A child switches a toy quadcopter on by pressing this key, which fills a 33.6 by 11 mm window in a 1 mm thick cover and must work wherever it is pressed. From the middle of the window and the cover's top face, a switch plunger 1.8 mm across waits 8.3 mm down and trips within 0.25 mm at 4 N; at each end of the window an apron 5 mm wide hangs with its inner face at x ±16.8 and its lower edge 6.4 mm down, and a circuit board lies 10.2 mm down. The key goes in from above after the cover is fixed, must stay in when the craft is turned over, may never hold the switch down at rest, and is needed 100,000 times a year.

Pressing at an end must still reach a switch in the middle, so the key is a shallow ABS tray, 33.2 by 10.6 mm, with a keel along its underside. The keel deepens toward a cross-shaped stem 3.6 mm wide that ends on the plunger, 8.3 mm below the cover's top.

The key's face lies 0.2 mm below the cover, so a flat object laid across it can't press it.

A hook 4 mm wide at each end snaps past the apron. Its barb stands 0.6 mm beyond the key's end and catches by about 0.4 mm. The barb's upper face lies 0.3 mm under the apron. That float keeps moulding tolerances from pulling the key down onto the switch.

The mould parts at the skirt's foot and drops to the two barbs, so hooks and tray come out without a slide.

CAD program (build123d, mm):

```python
"""Power key. The middle of the window is at x = y = 0; z is the height above the floor the craft stands on, with the cover's top face at z = 31."""

import math
from build123d import *

DRAFT = 1
FINE_DRAFT = 0.6
ROOT = 0.35
KEY = (33.2, 10.6)
KEY_WALL = 1.1
KEY_TOP = 30.8
KEY_LOW = 28.6
KEY_STEM = 3.6
HOOK_W, HOOK_BARB, HOOK_TOP, HOOK_TIP = 4, 0.6, 24.3, 23.1  # the key's hooks
BOARD_T = 0.8
BOARD_LOW = 20
BOARD_TOP = BOARD_LOW + BOARD_T
SWITCH_TOP = BOARD_TOP + 1.9


def level(z):
    return Plane.XY.offset(z)


def grown(size, by):
    return size[0] + 2 * by, size[1] + 2 * by


def slab(size, z0, z1, radius=0.0, draft=DRAFT, edge=0.0):
    """A rectangular pad or pocket, of that size at z0 and narrowing toward z1; edge: the radius of its edges at z1."""
    with BuildPart(mode=Mode.PRIVATE) as solid:
        with BuildSketch(level(z0)):
            RectangleRounded(*size[:2], radius) if radius else Rectangle(*size[:2])
        extrude(amount=abs(z1 - z0), dir=(0, 0, math.copysign(1, z1 - z0)), taper=draft)
        if edge:
            fillet(solid.edges().group_by(Axis.Z)[-1 if z1 > z0 else 0], edge)
    return solid.part


roof, end = KEY_TOP - KEY_WALL, KEY[0] / 2
with BuildPart() as key:
    add(slab(KEY, KEY_LOW, KEY_TOP, 0.8))
    chamfer(key.edges().group_by(Axis.Z)[-1], 0.2)
    add(slab(grown(KEY, -KEY_WALL), KEY_LOW, roof, 0.6, edge=ROOT), mode=Mode.SUBTRACT)
    # Two hooks snap in under the cover's aprons and float there, so that no tolerance can hold the switch down
    with BuildPart(mode=Mode.PRIVATE) as hook:
        with BuildSketch(Plane.XZ):
            Polygon((end - KEY_WALL - 0.1, roof + 0.1), (end - KEY_WALL, HOOK_TIP), (end - 0.1, HOOK_TIP), (end + HOOK_BARB, HOOK_TOP - 0.3),
                    (end + HOOK_BARB, HOOK_TOP), (end + 0.05, HOOK_TOP), (end, KEY_LOW), (end - KEY_WALL / 2, roof + 0.1), align=None)
        extrude(amount=HOOK_W, both=True)
        add(slab((2 * KEY[0], HOOK_W), KEY_TOP, HOOK_TIP, draft=FINE_DRAFT), mode=Mode.INTERSECT)
    with PolarLocations(0, 2):
        add(hook.part)
    # A keel carries a push at either end to the cross stem on the switch
    with BuildPart(mode=Mode.PRIVATE) as keel:
        with BuildSketch(Plane.XZ):
            half = [(KEY[0] / 2 - KEY_WALL / 2, roof), (KEY[0] / 2 - KEY_WALL / 2, KEY_LOW + 0.2), (KEY_STEM / 2, SWITCH_TOP + 1),
                    (KEY_STEM / 2 - 0.1, SWITCH_TOP)]
            Polygon(*half, *[(-x, z) for x, z in reversed(half)], align=None)
        extrude(amount=KEY_STEM, both=True)
        add(slab((KEY[0], KEY_WALL + 0.1), roof, SWITCH_TOP, draft=FINE_DRAFT), mode=Mode.INTERSECT)
    add(keel.part)
    add(slab((KEY_WALL + 0.1, KEY_STEM), roof, SWITCH_TOP, draft=FINE_DRAFT))

result = key.part
```
